Design the equipment floor in a tracked robot's hull; two a year. x runs forward, y left, from the robot's datum.

It lies on two 15 mm bars at x -465 and -305, with M6 threads at y ±140. Side frames stand at |y| 194–200. Their windows run from x -508 to -177, with sills level with the bars.

Four drives, 1.15 kg each and 78 x 75, stand in cradles at x -461 and -295, y ±197.5. The cradles take M4 screws from above at x ±34 from those centres, |y| 215.5.

The battery, 195 x 165 and 9.5 kg, stands on the bars at (-387, -42) and must not shift. Its strap takes M4 screws from above at (-387, 53) and (-387, -137).

Screwed from below, with M4 pairs along x: contactor (-520, 90) and fuse holder (-420, 110), 56 apart; bus block (-236, -20), 66; inertial unit (-525, -80), 24.

Covers over the contactor, fuse holder and bus block take M4 screws from above, in pairs along y about the same centres: 58, 44 and 58 apart. So does the stop board's bracket, at (-268, -132) and (-198, -132).

Landings reach three times gravity. Some damp.

Everything screwed to it stands at one level, so a flat sheet is enough: 5052-H32, laser cut, with no bends.

The thickness is 4 mm because cradles, strap, covers and bracket are screwed from above, where no one can hold a nut. An M4 thread gets more than five turns in it. Units screwed from below get clearance holes.

From x -505 to -180 the sheet widens to y ±235 and passes out through both windows with 3 mm to spare at each end. The drives' centres then lie over the sills, so their landing load, 2 × 1.15 × 9.81 × 3 = 68 N a side, goes straight into the frames and hardly bends the tray. Behind the windows it narrows to ±158 and stays between the frames.

The battery passes through a cut-out 0.3 mm larger on each side. The bars carry its weight, and the tray stops it sliding and anchors its strap. Four M6 screws hold the tray to the bars. Ten rounded windows take out weight where nothing is fixed.

The model, in CadQuery:

```python
"""Tray."""

import cadquery as cq

SIDES = {-1: "right", 1: "left"}
CLEAR = {2.5: 2.9, 3: 3.4, 4: 4.5, 5: 5.5, 6: 6.6, 8: 9}  # ISO 273 clearance holes


def grid(xs, ys):
    return [(x, y) for x in xs for y in ys]


def both(size, middle=0):
    return middle - size, middle + size


FLOOR_BARS = (-465, -305, -160, -80)
TRAY_T = 4
BAY_X = (-508, -177)
PACKS = (-461, -295)
PACK_Y = 197.5
PACK_D = 75
CRADLE_SCREWS = grid(both(34), [-18])
BATTERY = (-387, -42)
BATTERY_L = 195
BATTERY_W = 165
STRAP_SCREWS = grid([0], both(95))
TRAY_WINDOWS = [((-375, -195), (52, 128)), ((-550, -497), (-52, 52)), ((-278, -195), (18, 42)), ((-278, -195), (-104, -58)), ((-452, -400), (52, 80)), ((-550, -497), (-146, -108)),
                *((both(25, x), both(28, y)) for x in PACKS for y in both(PACK_Y))]
TRAY_SCREWS = grid(FLOOR_BARS[:2], both(140))
TRAY_UNITS = {"Contactor": (-520, 90, 56), "Fuse holder": (-420, 110, 56), "Bus block": (-236, -20, 66), "Inertial unit": (-525, -80, 24)}  # x, y, screw spacing
SHROUDED = ("Contactor", "Fuse holder", "Bus block")
SHROUD_EAR = 7
STOP_BOARD_AT = (-233, -114, 150)
BOARD_FOOT_SCREWS = grid(both(35), [-18])


def slab(x, y, z, radius):
    """A block with its upright edges rounded."""
    return (
        cq.Workplane("XY", origin=(x[0], y[0], z[0]))
        .box(x[1] - x[0], y[1] - y[0], z[1] - z[0], centered=False)
        .edges("|Z")
        .fillet(radius)
    )


def shift(spots, by):
    return [(x + by[0], y + by[1]) for x, y in spots]


def unit_screws(x, y, spacing):
    return grid(both(spacing / 2, x), [y])


def shroud_screws(name):
    return grid([0], both(UNIT_SIZES[name][1] / 2 + SHROUD_EAR))


UNIT_SIZES = {"Contactor": (68, 44, 60), "Fuse holder": (70, 30, 28), "Bus block": (80, 44, 30)}

rear, front, inner, outer, ear = -560, -180, 158, PACK_Y + PACK_D / 2, (BAY_X[0] + 3, BAY_X[1] - 3)
tray = (
    cq.Workplane("XY")
    .polyline([(rear, -inner), (ear[0], -inner), (ear[0], -outer), (front, -outer), (front, outer), (ear[0], outer), (ear[0], inner), (rear, inner)])
    .close()
    .extrude(TRAY_T)
    .edges("|Z")
    .fillet(3)
)
tray = tray.moveTo(*BATTERY).rect(BATTERY_L + 0.6, BATTERY_W + 0.6).cutBlind(TRAY_T)  # locates the battery
for x, y in TRAY_WINDOWS:
    tray = tray.cut(slab(x, y, (0, TRAY_T), 8))

units = [spot for unit in TRAY_UNITS.values() for spot in unit_screws(*unit)]
cradles = [(x + u, side * (PACK_Y - v)) for x in PACKS for side in SIDES for u, v in CRADLE_SCREWS]
covers = [spot for name in SHROUDED for spot in shift(shroud_screws(name), TRAY_UNITS[name])]
tapped = [*cradles, *covers, *shift(STRAP_SCREWS, BATTERY), *shift(BOARD_FOOT_SCREWS, STOP_BOARD_AT)]
for d, spots in ((CLEAR[6], TRAY_SCREWS), (CLEAR[4], units), (4, tapped)):
    tray = tray.cut(cq.Workplane("XY").pushPoints(spots).circle(d / 2).extrude(TRAY_T))

result = tray
```
